Top shelf of an underwater inspection vehicle, in fresh and sea water to 200 m; 40 a year. Datum: vehicle centre, x to port, y aft, mm.
- Lies between two 85 mm tubes, axes at x ±90, 5 below the shelf's underside.
- Rests on M5 threads at (±32, ±206.5) and (±7.5, 233).
- Three thruster brackets hang from M5 threads at (10, −35), (10, −51), (−10, 35), (−10, 51), (−26, −2), (−10, −2); 15 N each.
- Two upright ducts, 72 across, pass at (0, ±97).
- An instrument plate lies flat on top, x ±43, y −59 to 44, with M4 screws at (±36, −51), (±36, 36). Its lead's plug, 13.9 across, passes at (26, −22).
- Strobe: M4 at (−7, −160), (35, −184). Beacon bracket: M5 at (0, 160), (0, 218).
- Recovery staple, on a block above that bracket: lifts with up to 440 N through two M5 screws, which pass the shelf at (±7.5, 233) into the post below. The vehicle then hangs nose down.
- Foam from below: M5 at (±28, 168), (−25, −36), (30, 30).

Apart from the lift, the loads are small, and there are many fixing points, so I want a thick, light sheet that takes threads. Polypropylene 10 mm thick floats, does not corrode and has room for 10 mm of thread. It is routed flat in one outline, then tapped in a jig.

The tubes set the width. At 94 mm the lower edges clear them by 0.8 mm. The two openings are 73 mm for the 72 mm ducts, which leaves a 10.5 mm web on each side. If the whole 440 N of the lift ran along the shelf, the two webs, 210 mm² together, would carry 2.1 N/mm²; polypropylene yields at about 30.

The instrument plate must lie flat, so the five bracket screws under it sit in counterbores 10 mm wide and 4 mm deep, with 6 mm of sheet left below the heads. The sixth, at (−10, 51), is clear of the plate and stays proud. The four screws into the end supports are sunk in the same way. A 14 mm hole passes the sonar's plug.

CAD program (CadQuery, mm):

```python
"""Deck."""

import cadquery as cq

SIDES = (-1, 1)
CLEAR = {5: 5.5}

SHEET = 10
SADDLE_Y = 206.5
DECK_W, DECK_FORE, DECK_AFT, TUNNEL_D = 94, -214, 241, 73
HEAVE_Y = 97
SWAY_X = -2
SWAY_Y = -12
POST_Y = 233
POST_PITCH = 15
SONAR_Y = -22
SONAR_LEAD = (26, 0)
PLUG_WAY = 14
SONAR_PLATE_SCREWS = [(i * 36, y) for i in SIDES for y in (-29, 58)]
STROBE_AT = (14, -172)
STROBE_SCREWS = ((-21, 12), (21, -12))
BRACKET_SCREWS = ((0, 160), (0, 218))  # tapped, for the beacon bracket
POST_SCREWS = [(i * POST_PITCH / 2, POST_Y) for i in SIDES]
FOAM_Y = 168
FOAM_SCREWS = [(i * 28, 0) for i in SIDES]
MID_FOAM_SCREWS = ((-25, -36), (30, 30))
FIN_T = 10
FIN_HOLE = 32
FIN_PITCH = 12
HANGER_HOLE = 37
HANGER_SCREWS = (7, 23)


def shifted(spots, x, y):
    return [(x + u, y + v) for u, v in spots]


SADDLE_DECK_X, COUNTERBORE_D, COUNTERBORE = 32, 10, 4
DECK_SCREWS = [(i * SADDLE_DECK_X, j * SADDLE_Y) for j in SIDES for i in SIDES]
HANGER_X = (FIN_T + SHEET) / 2
HANGER_Y = HEAVE_Y - HANGER_HOLE - FIN_HOLE
HANGER_SPOTS = (
    [(HANGER_X, -HANGER_Y - a) for a in HANGER_SCREWS]
    + [(-HANGER_X, HANGER_Y + a) for a in HANGER_SCREWS]
    + [(SWAY_X + FIN_PITCH / 2 - HANGER_HOLE + a, SWAY_Y + HANGER_X) for a in HANGER_SCREWS]
)
PROUD_SPOT = HANGER_SPOTS[3]  # beside the aft tunnel
SUNK_SPOTS = [spot for spot in HANGER_SPOTS if spot != PROUD_SPOT]
DECK_FITTINGS = shifted(SONAR_PLATE_SCREWS, 0, SONAR_Y) + shifted(STROBE_SCREWS, *STROBE_AT)
FOAM_FITTINGS = [*BRACKET_SCREWS, *shifted(FOAM_SCREWS, 0, FOAM_Y), *MID_FOAM_SCREWS]

deck = (
    cq.Workplane("XY")
    .moveTo(0, (DECK_FORE + DECK_AFT) / 2)
    .rect(DECK_W, DECK_AFT - DECK_FORE)
    .extrude(SHEET)
    .edges("|Z")
    .fillet(4)
    .faces(">Z")
    .workplane(origin=(0, 0, SHEET))
    .pushPoints([(0, -HEAVE_Y), (0, HEAVE_Y)])
    .hole(TUNNEL_D)
    .pushPoints(DECK_SCREWS + SUNK_SPOTS)
    .cboreHole(CLEAR[5], COUNTERBORE_D, COUNTERBORE)
    .pushPoints([PROUD_SPOT] + POST_SCREWS)
    .hole(CLEAR[5])
    .pushPoints(DECK_FITTINGS)
    .hole(4)
    .pushPoints(FOAM_FITTINGS)
    .hole(5)
    .pushPoints([(SONAR_LEAD[0], SONAR_Y + SONAR_LEAD[1])])
    .hole(PLUG_WAY)
)

result = deck
```
